An aileron for the right wing of a small drone, 1,500 a year. The wing leaves a notch 273 mm long, from 202.4 to 475.6 mm off the centre plane. The hinge is a film along the wing's flat underside, with a gap of 1.2 mm centred on the hinge line. Behind that line the wing's chord is 38 mm at the inner end and 30 mm at the outer, and its height at the line falls from 12 to 10 mm. The surface must swing 22° up and 28° down. A horn with a blade 1.6 mm thick passes down through it 10 mm from the inner end, up to 20 mm behind the hinge line. At 17 m/s the air loads the hinge with about 0.03 N·m.

The load is small and the shape must carry on the wing's skin, so the aileron is steam-moulded from bead foam. It weighs little, which keeps the servo's work low.

With the hinge at the bottom, swinging up drives the top of the front face toward the wing. That face therefore leans back 22°, the full upward travel. Swinging down only opens the gap, so nothing is cut away for it.

The front starts 0.6 mm behind the hinge line, which is half the gap that the film needs to bend freely. Each end has 0.75 mm of play at the underside and about 1.3 mm at the top, for the sides have 1° of draft and the notch's ends have 2°. The trailing edge stays 3.1 mm thick, because thinner foam would not fill with beads.

A slot 1.8 mm wide lets the horn's blade through with 0.1 mm on each side. It is open at the front, so the mould needs no thin closed pin.

CAD program (CadQuery, mm):

```python
"""Right aileron, where it stands in the aircraft: x runs to the left from the centre plane, so the part lies at negative x; y runs aft and z up. The hinge line is at y = 306, z = 206."""

import math
import cadquery as cq

DRAFT = 1
EDGE = 3.1  # land at the trailing edges, as thin as beads fill
WING_Z = 206
WING_ROOT, WING_OUTER = (41, 161, 349, 23.2), (490, 195, 336, 16.2)
FOIL = [(1, 0), (0.85, 0.345), (0.7, 0.628), (0.5, 0.9), (0.3, 1), (0.17, 0.94), (0.08, 0.77), (0.025, 0.556), (0.005, 0.41),
        (0, 0.3), (0.006, 0.2), (0.03, 0.115), (0.08, 0.05), (0.16, 0.012), (0.27, 0)]  # shares of chord and thickness
AILERON_X, AILERON_Y, AILERON_HORN_X, AILERON_RANGE = (203, 475), 306, 213, (-28, 22)
HINGE_GAP = 1.2
AILERON_BLADE = (9, 20)


def foil(x, front, back, thickness):
    """The flat-bottomed wing section at x."""
    nose = [c for c, _ in FOIL].index(0)
    points = [(front + c * (back - front), WING_Z + t * thickness + (EDGE * c if k < nose else 0)) for k, (c, t) in enumerate(FOIL)]
    knots = [math.copysign(math.sqrt(c), k - nose) for k, (c, _) in enumerate(FOIL)]
    step = knots[1] - knots[0]
    ends = [((points[1][0] - points[0][0]) / step, (points[1][1] - points[0][1]) / step),
            ((points[-1][0] - points[-2][0]) / (knots[-1] - knots[-2]) * 1.1, 0)]
    return (
        cq.Workplane("YZ", origin=(x, 0, 0))
        .spline(points, tangents=ends, parameters=knots, scale=False)
        .lineTo(back, WING_Z)
        .close()
        .val()
    )


wing_skin = cq.Workplane(obj=cq.Solid.makeLoft([foil(*WING_ROOT), foil(*WING_OUTER)], True))

# The block that the aileron is cut from; its front is bevelled
x0, x1 = AILERON_X
high, gap = 20, HINGE_GAP / 2
lean = math.tan(math.radians(AILERON_RANGE[1]))
block = (
    cq.Workplane("YZ", origin=(x0, AILERON_Y, WING_Z))
    .polyline([(gap, -high / 3), (gap, 0), (gap + high * lean, high), (70, high), (70, -high / 3)])
    .close()
    .extrude(x1 - x0)
)
drafted = (
    cq.Workplane("XY", origin=((x0 + x1) / 2, AILERON_Y + 37.5, WING_Z - high / 3))
    .rect(x1 - x0, 85)
    .extrude(high * 4 / 3, taper=DRAFT)
)

# The slot for the horn's blade widens upward
slot_y0, slot_y1, slot_high = -4, AILERON_BLADE[1] + 0.3, 15
spread = 2 * slot_high * math.tan(math.radians(DRAFT))
blade_slot = (
    cq.Workplane("XY", origin=(AILERON_HORN_X, AILERON_Y + (slot_y0 + slot_y1) / 2, WING_Z - 1))
    .rect(1.8, slot_y1 - slot_y0)
    .workplane(offset=slot_high)
    .rect(1.8 + spread, slot_y1 - slot_y0 + spread)
    .loft(ruled=True)
)

left_aileron = wing_skin.intersect(block.intersect(drafted)).cut(blade_slot)

result = left_aileron.mirror("YZ")
```
